Two cooking rings share a hinge pin and must lift out of the cooker with it, but only in one position. Datum: the cooker's mid-plane, x along the hinge axis.

- Four lugs, each 3.9 mm thick at the root, are centred at x = -6, -2, 2 and 6.
- Those at -2 and 6 belong to the lower ring and have 7.0 mm holes. The pin must turn with this ring.
- Those at -6 and 2 belong to the upper ring, with slots 7.0 mm wide and 7.8 mm high. They turn on the pin.
- Fixed 3.9 mm round tips lie on the axis at both sides and reach in to |x| = 9.95. The pin must locate on them fore and aft, and leave them upward when the lower ring is down.
- The lid's channels end at |x| = 12.8. They are 7.5 mm wide at negative x and 8.6 mm at positive x; the set must not go in reversed.
- Hand loads up to 15 N; hot, washed daily.
- 100,000 a year.

Daily washing and heat call for stainless steel, here 304, cold-headed and passivated.

The pin is 24.6 mm long, which leaves 0.5 mm at each channel's end. Each end has an upright slot 4.1 mm wide and 3.3 mm deep that straddles the fixed tip with 0.1 mm each side. Upright slots let the pin rise off the tips when the lower ring is down, and hold it fore and aft.

The 6.9 mm shank runs freely in the slotted lugs. Next to the head, a 3.6 mm long knurl of 7.09 mm is pressed into the 7.0 mm hole at x = 6, so pin and lower ring turn together and the forks keep their angle.

The head is 8 mm across. It enters the 8.6 mm channel but not the 7.5 mm one, so the set fits only one way round. The head's fork is struck in heading; the other is milled in line with it.

CAD program (CadQuery, mm):

```python
"""Ring pin. It is pressed into the lower ring with its forks upright.

Here z runs along the hinge axis, from the head's outer face at the cooker's x = 12.3; the program's x is upright in the cooker.
"""

import cadquery as cq

PIVOT_TIP_D = 3.9
PIN_D, PIN_HEAD_D, PIN_HEAD_H, PIN_L, PIN_CHAMFER, KNURL_L = 6.9, 8, 4.2, 24.6, 0.5, 3.6
PIN_SLOT_W, PIN_SLOT_DEPTH = PIVOT_TIP_D + 0.2, 3.3
LOWER_HOLE = 7


def turned(profile):
    return cq.Workplane("XZ").polyline(profile).close().revolve(360, (0, 0, 0), (0, 1, 0))


def ring_pin_profile():
    head, knurl, shank, c = PIN_HEAD_D / 2, LOWER_HOLE / 2 + 0.045, PIN_D / 2, PIN_CHAMFER
    return [(0, 0), (head - c, 0), (head, -c), (head, -PIN_HEAD_H), (knurl, -PIN_HEAD_H), (knurl, -PIN_HEAD_H - KNURL_L),
            (shank, -PIN_HEAD_H - KNURL_L - 0.3), (shank, c - PIN_L), (shank - c, -PIN_L), (0, -PIN_L)]


slots = (
    cq.Workplane("XY")
    .pushPoints([(0, 0, 0), (0, 0, -PIN_L)])
    .box(2 * PIN_HEAD_D, PIN_SLOT_W, 2 * PIN_SLOT_DEPTH)
)

result = turned(ring_pin_profile()).cut(slots)
```
